- Long wall of a low box that covers the drive of a reticle turning stage in a clean room.
- Datum: middle of the stage, top of its base plate; x runs along the wall.
- Base plate: edge at y = 75 mm. M3 screws come up through it at x = -88, 0 and 88, y = 72, and reach 6 mm above it.
- Two end walls, 6 mm thick, outer faces at x = ±129, butt against this wall at y = 69. Their ends have M3 threads at x = ±126, 6.25 and 31.25 mm up.
- Cover sheet: rests 37.5 mm up, held by M3 screws at x = ±88.
- A sensor stand inside reaches y = 68.2.
- No screw head may stand out past the base's edge.
- Load: someone may lift the 3.8 kg stage by the box: 37 N, taken as 45 N.
- 80 a year.

The neighbours fix the outline at 258 x 37.5 mm, and the space between end walls and base edge gives 6 mm of thickness. That is enough for M3 threads in the edges, with 1.5 mm of metal on each side of the thread; 45 N is nothing to them. I mill it from 6061 plate and anodise it black.

The threads are 7 mm deep: three below for the base, two above for the cover. The corner screws go through the wall from outside. Their seats are 3 mm deep, so a 3 mm head lies flush and 3 mm of wall remains under it. The screw sits only 3 mm from the wall's end and its seat is 6.5 mm wide, so a closed pocket would break through. I run each seat out to the end as an open notch, which a cutter enters from the side. The pattern is symmetrical, so one wall serves both sides.

CAD program (CadQuery, mm):

```python
"""Side wall. Its outer face looks to -y.

The origin is the middle of the wall's underside. In the stage the wall is turned half round about z and stands at y = 72.
"""

from math import copysign
import cadquery as cq

PITCH = {2: 0.4, 2.5: 0.45, 3: 0.5, 4: 0.7, 5: 0.8, 6: 1}
CLEAR = {2: 2.4, 2.5: 2.7, 3: 3.4, 4: 4.5, 6: 6.6}
CHIP_ROOM = 3  # pitches of plain hole under a blind thread
BOX_L, WALL_T, WALL_H = 258, 6, 37.5
END_X = (BOX_L - WALL_T) / 2
SIDE_SCREW_X = 88
CORNER_PITCH = 25
CORNER_SCREW_Z = ((WALL_H - CORNER_PITCH) / 2, (WALL_H + CORNER_PITCH) / 2)
NOTCH_W, NOTCH_DEEP = 6.5, 3  # seats of the M3 heads
WALL_THREAD = 7  # M3 in the walls' edges

CORNER_SCREWS = [(s * END_X, z) for s in (-1, 1) for z in CORNER_SCREW_Z]
CORNER_NOTCHES = [(x + copysign(NOTCH_W / 2, x), z) for x, z in CORNER_SCREWS]


def turned(*profile):
    """A solid of revolution about z, from (diameter, z) corners."""
    return (
        cq.Workplane("XZ")
        .polyline([(d / 2, z) for d, z in profile])
        .close()
        .revolve(360, (0, 0, 0), (0, 1, 0))
    )


def tapped(d, depth):
    """The room of a blind tapped hole below z = 0."""
    core, deep = d - PITCH[d], depth + CHIP_ROOM * PITCH[d]
    return turned((0, 0), (d, 0), (d, -depth), (core, -depth), (core, -deep), (0, -deep - 0.3 * core))


wall = (
    cq.Workplane("XY")
    .box(BOX_L, WALL_T, WALL_H, centered=(True, True, False))
    .copyWorkplane(cq.Workplane("XZ", origin=(0, -WALL_T / 2, 0)))
    .pushPoints(CORNER_NOTCHES)
    .slot2D(2 * NOTCH_W, NOTCH_W)
    .cutBlind(-NOTCH_DEEP)
    .pushPoints(CORNER_SCREWS)
    .circle(CLEAR[3] / 2)
    .cutBlind(-WALL_T)
)

top_thread = tapped(3, WALL_THREAD).translate((0, 0, WALL_H))
bottom_thread = tapped(3, WALL_THREAD).mirror("XY")
for k in (-1, 0, 1):
    wall = wall.cut(bottom_thread.translate((k * SIDE_SCREW_X, 0, 0)))
for k in (-1, 1):
    wall = wall.cut(top_thread.translate((k * SIDE_SCREW_X, 0, 0)))

result = wall
```
